Design the rod that an air piston drives into an oil chamber, 25 mm per stroke and at up to 70 bar. Its datum is the end face that sits in the piston, in a recess 16.05 mm wide and 2 mm deep, held by an M6 screw that reaches 10.5 mm into it; with the piston at rest, the piston's skirt ends at 17 mm, a 16.1 mm guide bore in the fixed head begins at 58 mm, a 16 × 2.5 mm O-ring in a 20.2 mm gland lies from 69 to 72.3 mm, and the 16 mm chamber ends at 114 mm. As little oil room as possible may remain at the end of the stroke, or trapped air will stop the pump from priming; the oil is mineral and the output is 1,000 pumps a year.

The chamber ends at 114 mm and the stroke takes 25, so a length of 88 mm leaves 1 mm at the end. A 15.95 mm diameter nearly fills the 16 mm bore and squeezes the O-ring by 15%.

The rod slides through that ring on every stroke, so it is turned from 42CrMo4, induction hardened, ground and chromed. Strength is no issue: 70 bar puts only 7 MPa of compression in it. The front end tapers at 20° over 2 mm and enters the ring without cutting it.

At the back an M6 thread, tapped 13 mm deep, takes the screw. Tightening it needs a grip that doesn't mark the ground surface, so two flats, 14 mm apart, lie from 19 to 27 mm. There they clear the piston's skirt by 2 mm, and at full stroke they stop 6 mm short of the guide bore. Thread and flats stay unhardened.

The model, in FreeCAD:

```python
"""Plunger."""

import FreeCAD as App
import Part
from FreeCAD import Vector
from math import radians, tan

M6_D, M6_DRILL = 6, 5
TAPPED, DRILLED = 13, 16
PLUNGER_D, PLUNGER_L, PLUNGER_LEAD = 15.95, 88, 2  # it fills the chamber to within 1, so that the pump primes itself
PLUNGER_AF, PLUNGER_FLATS = 14, (19, 8)  # spanner flats between the piston's skirt and the length that enters the head
LEAD_ANGLE = 20
EDGE = 0.5
LEAD = tan(radians(LEAD_ANGLE))

r = PLUNGER_D / 2
shoulder = PLUNGER_L - PLUNGER_LEAD

# Body, with a chamfered bottom edge and a tapered lead at the top
plunger = Part.makeCone(r - EDGE, r, EDGE).multiFuse([
    Part.makeCylinder(r, shoulder - EDGE, Vector(0, 0, EDGE)),
    Part.makeCone(r, r - PLUNGER_LEAD * LEAD, PLUNGER_LEAD, Vector(0, 0, shoulder)),
]).removeSplitter()

# Tapped hole, up from the bottom
plunger = plunger.cut(Part.makeCylinder(M6_D / 2, TAPPED))
plunger = plunger.cut(Part.makeCylinder(M6_DRILL / 2, DRILLED))

# Spanner flats
z, height = PLUNGER_FLATS
for x in (PLUNGER_AF / 2, -PLUNGER_AF / 2 - PLUNGER_D):
    plunger = plunger.cut(Part.makeBox(PLUNGER_D, PLUNGER_D, height, Vector(x, -r, z)))

result = plunger
Part.show(result)
```
